The scene of a small automaton stands on this floor, while its drive comes up from a movement below. Measure from the middle of the case: x right, y rear.

- It rests on a deck with a 70 x 70 mm opening. M2 screws come up at (±38, ±15).
- Inside the case there are 82.6 x 72.6 mm; the corner posts limit x + y to 73.8.
- At y = 32.5, guide 1 mm push rods at x = -7.5, -3.5 and -1.5, and let a 1 x 3 mm lift bar pass at x = -5.5.
- A hollow tree stump stands over them, held by M2 screws from below at x = -11.8 and 9.2.
- A 2.5 mm pin is pressed in at (17, 27.5).
- The movement has an upright tongue, 4 x 0.8 mm, at (-12.5, 19.9). It must line up sideways with the rods.
- Scenery and figure weigh well under 1 kg; 40 a year.

The job is to hold many small positions in one plane, so the floor is a flat 2 mm plate of brass C260. It is laser cut, with its round holes drilled in a jig. Two millimetres give the M2 screws five threads and the pressed pin a seat.

It measures 82 x 72 mm with cut corners, which just drops between the posts and laps the deck on every side. A 68 x 55 mm opening removes metal that carries nothing.

The rod holes are 1.15 mm. The lift bar's slot has 0.22 mm of play at each flank, so here it only passes.

The tongue's slot decides how rods and movement meet. It is 4.2 mm long for a 4 mm tongue, so it registers sideways within 0.1 mm, but 3 mm wide so that it does not bind the other way. It falls inside the opening, near its rear edge, so a 9 mm wide lug reaches out to surround it.

The model, in CadQuery:

```python
"""Stage floor."""

import cadquery as cq

CORNERS = [(1, 1), (-1, 1), (-1, -1), (1, -1)]
CLEAR = {1.6: 1.8, 2: 2.4, 3: 3.4}  # ISO 273 clearance holes
TIGHT_D = 2.48
FIGURE_X = -4.5
STATIONS = [FIGURE_X + offset for offset in (-3, -1, 1, 3)]
LEVER_T = 1
FORK_Y = 19.5
FORK_T = 0.8
FORK_X0 = -14.5
TONGUE_W = 4
ROD_Y = 32.5
ROD_HOLE = 1.15
BAR_W = 3
KEEPER_PIN = (17, 27.5)
STAGE_X, STAGE_Y, STAGE_T = 41, 36, 2
STAGE_SCREWS = [(38 * sx, 15 * sy) for sx, sy in CORNERS]
STUMP_X = -1.3
STUMP_SCREWS = [STUMP_X - 10.5, STUMP_X + 10.5]

LIMB_STATIONS = [STATIONS[k] for k in (0, 2, 3)]


def plate(x, y, width, height):
    """A plate of the stage's thickness that lies on z = 0."""
    return cq.Workplane("XY").center(x, y).rect(width, height).extrude(STAGE_T)


window = plate(0, -3.5, 68, 55).edges("|Z").fillet(8)
lever_slot = plate(STATIONS[1], ROD_Y, LEVER_T + 0.45, BAR_W + 0.25)

# lug for the lever fork's tongue
lug_x, lug_y = FORK_X0 + TONGUE_W / 2, FORK_Y + FORK_T / 2
lug = plate(lug_x, lug_y + 1.5, TONGUE_W + 5, 11).edges("|Z").fillet(2)
tongue_slot = plate(lug_x, lug_y, TONGUE_W + 0.2, FORK_T + 2.2)

floor = (
    plate(0, 0, 2 * STAGE_X, 2 * STAGE_Y)
    .edges("|Z")
    .chamfer(4.3)
    .cut(window)
    .cut(lever_slot)
    .union(lug)
    .cut(tongue_slot)
)

floor = (
    floor.faces(">Z")
    .workplane(origin=(0, 0, STAGE_T))
    .pushPoints(STAGE_SCREWS)
    .hole(2)
    .pushPoints([(x, ROD_Y) for x in LIMB_STATIONS])
    .hole(ROD_HOLE)
    .pushPoints([KEEPER_PIN])
    .hole(TIGHT_D)
    .pushPoints([(x, ROD_Y) for x in STUMP_SCREWS])
    .hole(CLEAR[2])
)

result = floor
```
